Each drive wheel of a small floor robot sits on a swinging arm that is also its gearbox; this is the half nearer the robot's middle. Take the pivot axis at this half's inner face as origin, x toward the wheel axle, z outward. The outer half meets it at z 8.8. A motor 24.4 mm in diameter lies inboard with its face at z 0, a boss 6.4 x 1.6 and two M3 threads at y ±8.5. The arm turns in a split bearing of 29.04 mm bore between z −3.2 and −0.9. Steel gear pins of 2 mm stand at x 15 and 31.5; gear hubs start at z 2.4. The axle, at x 49.9, runs in a bush 8 mm outside, from z 1.4 to 5.4, loaded with up to 45 N at a stall. The largest gear there has a radius of 14.9. The well leaves x −15.7 to 69. Right and left arms need 120,000 a year together, in dry, dusty rooms.

One shape can serve both sides if it is symmetrical about x, and that saves a mould. So motor holes, pins and the three screw bosses, at (−11, 0) and (39.5, ±14.8), all mirror onto themselves.

The case is injection moulded in ABS, which holds the gear centres well. Its outline wraps a 15 mm radius at the pivot and 18.5 at the axle. The floor is 2 mm thick, and the rim 1.75 at the floor.

A sleeve of 28.8 mm grows 7 mm inboard round the motor. It is the arm's journal; its draft of 0.6° leaves 0.26 to 0.31 mm of play along the bearing, so no separate pivot is needed on this side. A 6.6 mm hole in the floor centres the motor by its boss, and the motor's screws pass through beside it.

The pin holes are 1.97 mm and grip by 0.03. The bush sits in a straight bore of 7.92 mm with a lead-in; the boss round it is 11.4 mm, so 1.7 mm of wall carries the grip.

The model, in CadQuery:

```python
"""Inner arm case."""

import math
import cadquery as cq

SIDES = (1, -1)  # right, left


def polar(radius, angle, centre=(0, 0)):
    return centre[0] + radius * math.cos(math.radians(angle)), centre[1] + radius * math.sin(math.radians(angle))


def centre_distance(a, b):
    return a["module"] * (a["teeth"] + b["teeth"]) / 2


WALL = 2
DRAFT, FINE = 1, 0.6  # degrees; the fine one on tall walls
SMALL = dict(d=2.2, pilot=1.75, boss=4.6)
M3 = dict(clear=3.3)
WHEEL_PINION, FIRST_WHEEL = dict(module=0.5, teeth=12), dict(module=0.5, teeth=48)
FIRST_PINION, SECOND_WHEEL = dict(module=0.6, teeth=11), dict(module=0.6, teeth=44)
SECOND_PINION, OUTPUT_WHEEL = dict(module=0.8, teeth=10), dict(module=0.8, teeth=36)
FIRST_AT = centre_distance(WHEEL_PINION, FIRST_WHEEL)
SECOND_AT = FIRST_AT + centre_distance(FIRST_PINION, SECOND_WHEEL)
ARM_L = SECOND_AT + centre_distance(SECOND_PINION, OUTPUT_WHEEL)
ARM_W = 17.6
ARM_NOSE = 15
ARM_TAIL = 18.5
ARM_SCREWS = ((-11, 0), (39.5, 14.8), (39.5, -14.8))
HUB_ENDS = (2.4, 15.2)
GEAR_PIN = 2
PIN_FLOOR = 0.7
SLEEVE_D = 28.8
BUSH_OUT = 8
BUSH_L = 4
BUSH_AT = (1.4, 15.6)
WHEEL_MOTOR_D = 24.4
CAN_BOSS, CAN_HOLES = 6.4, [(0, s * 8.5) for s in SIDES]  # the face of each 24 mm can


def discs(d, centres, z):
    return cq.Workplane("XY", origin=(0, 0, z)).pushPoints(centres).circle(d / 2)


def spun(section, at=(0, 0)):
    """A section in radius and z, turned about an upright axis."""
    return cq.Workplane("XZ", origin=(*at, 0)).polyline(section).close().revolve(360, (0, 0, 0), (0, 1, 0))


def arm_plan(z, grow=0):
    """The outline stretched round the two ends of the arm."""
    nose, tail = ARM_NOSE + grow, ARM_TAIL + grow
    normal = math.degrees(math.acos((nose - tail) / ARM_L))
    return (
        cq.Workplane("XY", origin=(0, 0, z))
        .moveTo(*polar(nose, -normal))
        .lineTo(*polar(tail, -normal, (ARM_L, 0)))
        .threePointArc((ARM_L + tail, 0), polar(tail, normal, (ARM_L, 0)))
        .lineTo(*polar(nose, normal))
        .threePointArc((-nose, 0), polar(nose, -normal))
        .close()
    )


split_at = ARM_W / 2
case = arm_plan(0).extrude(split_at, taper=DRAFT)
case = case.cut(arm_plan(WALL, -1.75).extrude(split_at - WALL, taper=-DRAFT))

# motor sleeve
inner, outer = (WHEEL_MOTOR_D + 0.3) / 2, SLEEVE_D / 2
lean = 7 * math.tan(math.radians(FINE))
case = case.union(spun([(inner, 0), (outer, 0), (outer - lean, -7), (inner + lean, -7)]))

# screw bosses, with cored holes for tapping screws and a lead-in
boss_root, pilot_depth = 1, 7.7
boss_h = split_at - boss_root
root_d = SMALL["boss"] + 2 * boss_h * math.tan(math.radians(DRAFT))
case = case.union(discs(root_d, ARM_SCREWS, boss_root).extrude(boss_h, taper=DRAFT))
pilot = [
    (0, split_at),
    (SMALL["d"] / 2, split_at),
    (SMALL["pilot"] / 2, split_at - 0.4),
    (SMALL["pilot"] / 2 - 0.009 * pilot_depth, split_at - pilot_depth),
    (0, split_at - pilot_depth),
]
for at in ARM_SCREWS:
    case = case.cut(spun(pilot, at))

# gear pins
pins = [(FIRST_AT, 0), (SECOND_AT, 0)]
case = case.union(discs(4.6, pins, WALL).extrude(HUB_ENDS[0] - 0.15 - WALL, taper=DRAFT))
case = case.cut(discs(GEAR_PIN - 0.03, pins, PIN_FLOOR).extrude(3 - PIN_FLOOR))

# output bush: a straight bore for a press fit, with a lead-in at its mouth
floor, mouth = BUSH_AT[0], BUSH_AT[0] + BUSH_L
r = (BUSH_OUT - 0.08) / 2
case = case.union(discs(BUSH_OUT + 3.4, [(ARM_L, 0)], WALL).extrude(mouth - WALL, taper=DRAFT))
case = case.cut(spun([(0, floor), (r, floor), (r, mouth - 0.4), (r + 0.3, mouth), (0, mouth)], (ARM_L, 0)))

# motor face
case = case.cut(discs(CAN_BOSS + 0.2, [(0, 0)], -1).extrude(4))
case = case.cut(discs(M3["clear"], CAN_HOLES, -1).extrude(4))

result = case
```
